Two battery packs lie side by side on a drone's plywood deck, strapped down, with a smaller pack on top. Together they weigh 5.1 kg. They need a bed that protects their soft cases from the deck and from the screws in it.

Measure aft from the packs' front edge and sideways from the centreline. The two packs cover 152 × 190 mm. Two screw heads on 9 mm washers stand 3 mm above the deck at 154, 22.6 mm to each side. More washers begin 77.6 mm out on both sides, and others 195 mm aft. The straps pass down through the deck just outside the packs. Under the packs the deck has two windows, each 44 mm wide and 66 mm long, which begin 12 mm to each side and 52 mm aft.

A hard landing is 3 g, and the engine shakes the deck all the time. 30 a year, and it stays in place when packs are changed.

A soft layer is enough here, because the load is small for the area: 5.1 kg at 3 g is 150 N. Of the pad's 28 200 mm², 5600 mm² lie over the deck's windows, so 22 600 mm² carry it, at about 6.6 kPa. Foam takes that without going flat and damps the engine's shake.

I make it 6 mm thick, twice the height of the screw heads. Two 12 mm holes let those heads and their 9 mm washers sit inside the pad, so nothing hard lies directly under a pack while the foam around it keeps its thickness.

The length matches the packs, 190 mm, which stops short of the washers behind. The width is 150 mm, 1 mm inside the packs on each side, so the straps run down past the pad without catching its edge. The corners have an 8 mm radius. It is cut flat from sheet in one piece and stuck to the deck, so it stays put when the packs come out.

The model, in CadQuery:

```python
"""Pack pad.

x runs sideways from the centreline, y aft and z up from the deck; the packs' front edge is at y = 248.
A camera turret hangs from the deck by four screws, the front two of them under the pad.
"""

import math
import cadquery as cq

TURRET_Y = 425
TURRET_PCD = 64
PAD = 6
LIFT_PACK = (76, 190, 65)
PACK_Y = 248


def around(middle, size):
    return middle - size / 2, middle + size / 2


def corners(width, length, middle=(0, 0)):
    return [(x, y) for x in around(middle[0], width) for y in around(middle[1], length)]


def bolt_circle(pcd):
    return corners(pcd / math.sqrt(2), pcd / math.sqrt(2))


def turret_screws():
    return [(x, TURRET_Y + y) for x, y in bolt_circle(TURRET_PCD)]


holes = cq.Workplane("XY").pushPoints(turret_screws()[::2]).circle(12 / 2).extrude(PAD)

pad = (
    cq.Workplane("XY")
    .box(2 * LIFT_PACK[0] - 2, LIFT_PACK[1], PAD, centered=(True, False, False))
    .edges("|Z")
    .fillet(8)
    .translate((0, PACK_Y, 0))
    .cut(holes)
)

result = pad
```
